- Hub of a small driven wheel at a toy robot's heel; it pushes the robot round when it turns.
- Tyre: a rubber O-ring, 23 mm bore, 3 mm cord.
- The axle's centre is 15.5 mm above the floor, and the tyre must just touch.
- Axle: a cross-shaped stub, 7.4 mm across, ribs 2 mm thick.
- Width available: 5.6 mm, between the face of a fixed rod and a 9 mm shoulder on the axle.
- Load: about 1 N of weight in normal use, 5 N if the robot rocks onto it; torque up to 47 Nmm.
- The tyre must stay on when the wheel scrubs sideways on a hard floor.
- Yearly need: 100,000.

The ride height fixes the groove: 15.5 mm less the 3 mm cord leaves a radius of 12.5 mm. On that 25 mm diameter the 23 mm ring is stretched by 9%, which grips it. The groove is round, to fit the cord, and 1.4 mm deep. That holds nearly half the cord against sideways scrubbing and leaves 1.6 mm standing out to meet the floor.

The hub is 5.3 mm wide, so it has 0.3 mm of play in its space. Its cross bore is 7.38 mm across, a light press on the stub, and the cross carries the torque.

Moulded ABS is enough for a 5 N load. A pocket to half the width, between hub and rim, leaves 1.5 mm of wall under the groove and avoids a thick section. The outer face has a shallow ring groove and four small holes. Two slides part round the tyre groove, and a pin gate feeds the hub.

The part in FreeCAD (millimetres):

```python
"""Pulley. Its outer face, with a ring groove and four holes, looks along -Z."""

import math

import FreeCAD as App
import Part
from FreeCAD import Vector

GRID = 10
JOURNAL = 7.4
RIB = 2
GRIP = 0.02
FLANK_PLAY = 0.05
TYRE_CORD, GROOVE, GROOVE_DEEP, PULLEY_WIDE = 3, 25, 1.4, 5.3  # the groove stretches an O-ring 23 x 3 by 9%


def turned(*profile):
    """A solid of revolution about Z from (radius, z) corners."""
    points = [Vector(r, 0, z) for r, z in profile]
    face = Part.Face(Part.makePolygon(points + points[:1]))
    return face.revolve(Vector(0, 0, 0), Vector(0, 0, 1), 360)


def cross(start, end, across=JOURNAL, rib=RIB):
    """The section of the kit's axles, along Z."""
    length = end - start
    along_x = Part.makeBox(GRID, rib, length, Vector(-GRID / 2, -rib / 2, start))
    along_y = Part.makeBox(rib, GRID, length, Vector(-rib / 2, -GRID / 2, start))
    return along_x.fuse(along_y).common(Part.makeCylinder(across / 2, length, Vector(0, 0, start)))


def cross_bore(start, end, across=JOURNAL, grip=GRIP):
    return cross(start, end, across - grip, RIB + FLANK_PLAY)


def make_tyre():  # as stretched in its groove
    return Part.makeTorus((GROOVE + TYRE_CORD) / 2, TYRE_CORD / 2)


rim, half = GROOVE / 2 + GROOVE_DEEP, PULLEY_WIDE / 2
pulley = (
    turned((0, -half), (7, -half), (7, 1.2 - half), (8.5, 1.2 - half), (8.5, -half), (rim, -half), (rim, half),
           (11, half), (11, 0), (6.7, 0), (6.7, half), (0, half))
    .cut(make_tyre())
    .cut(cross_bore(-half, half))
)
for angle in (45, 135, 225, 315):
    a = math.radians(angle)
    hole = Part.makeCylinder(0.75, PULLEY_WIDE, Vector(5 * math.cos(a), 5 * math.sin(a), -half))
    pulley = pulley.cut(hole)

result = pulley.removeSplitter()
Part.show(result)
```
